A warning beacon hangs out forwards from the head of a lift mast. This part holds the beacon's arm on the mast, one on each side.

Datum: a lift cylinder's axis (x, forwards positive) and the middle height of its steady (z).

- The steady is a fork open to the outside. Its end face has M6 threads at x = ±53.5, z = 0. The part must also close this fork.
- The cylinder, 56 mm in diameter, has its axis 29 mm inside that face.
- A moving crosshead passes 7 mm inside the face at every lift.
- The arm, 4 mm thick, lies on the outside, with M6 screws at x = 223, z = 107 and x = 102, z = 120.
- A 2 mm cover, also outside, has M6 screws at x = ±53.5, z = 0 and 120.
- Arm and beacon weigh 1.4 kg, centred at x = 265. Allow for 5 g.
- 80 a year.

The steady lies flat on this part's inner face, arm and cover on its outer one, so it can be a flat plate: 6 mm S355, laser-cut, tapped and powder coated.

A field of 150 × 155 mm covers the steady and keeps the cylinder in its fork, 1 mm clear of the barrel. From its top a neck reaches forwards to the arm's far screw.

The neck is weakest at its root, 35 mm high and 190 mm from the load's centre. A sideways shock of 5 g on arm and beacon bends it with 13 N·m, and on the neck's own 0.31 kg, 85 mm from the root, with another 1.3 N·m. Over 35 × 6²/6 = 210 mm³ that is 68 MPa.

No nuts should stand inside, where the crosshead passes. The arm's two holes and the cover's upper two are therefore tapped in the plate, and 6 mm gives M6 a thread as long as its diameter. The lower two are 6.6 mm clearance holes, for screws that go on into the steady.

CAD program (CadQuery, mm):

```python
"""Beacon carrier.

It is drawn where it sits on the truck: the brief's datum lies at x = 1255, y = 1642. Forwards is -x, and y is up.
"""

import cadquery as cq

RAM_AT = (1255, 356)
STEADY_Z = 1642
STEADY_PITCH = 107
PLATE_X = (1180, 1330)
PLATE_Z = (1625, 1780)
CARRIER_T = 6
PLATE_SCREWS = [(RAM_AT[0] + s * STEADY_PITCH / 2, z) for z in (STEADY_Z, 1762) for s in (-1, 1)]
ARM_X, ARM_Z, ARM_SCREWS = (1015, 1176), (1728, 1740, 1796), [(1032, 1749), (1153, 1762)]
CLEAR = {3: 3.4, 4: 4.5, 5: 5.5, 6: 6.6, 8: 9, 10: 11, 12: 13.5, 16: 17.5, 20: 22}

(front, rear), (low, high) = PLATE_X, PLATE_Z
carrier = (
    cq.Workplane("XY")
    .polyline([(front, low), (rear, low), (rear, high), (ARM_X[0] + 2, high), (ARM_X[0] + 2, ARM_Z[0] + 5), (front, ARM_Z[1] + 5)])
    .close()
    .pushPoints(PLATE_SCREWS[:2])
    .circle(CLEAR[6] / 2)
    .extrude(CARRIER_T)
    .cut(
        cq.Workplane("XY")
        .pushPoints([*PLATE_SCREWS[2:], *ARM_SCREWS])
        .circle(6 / 2)
        .extrude(CARRIER_T)
    )
)

result = carrier
```
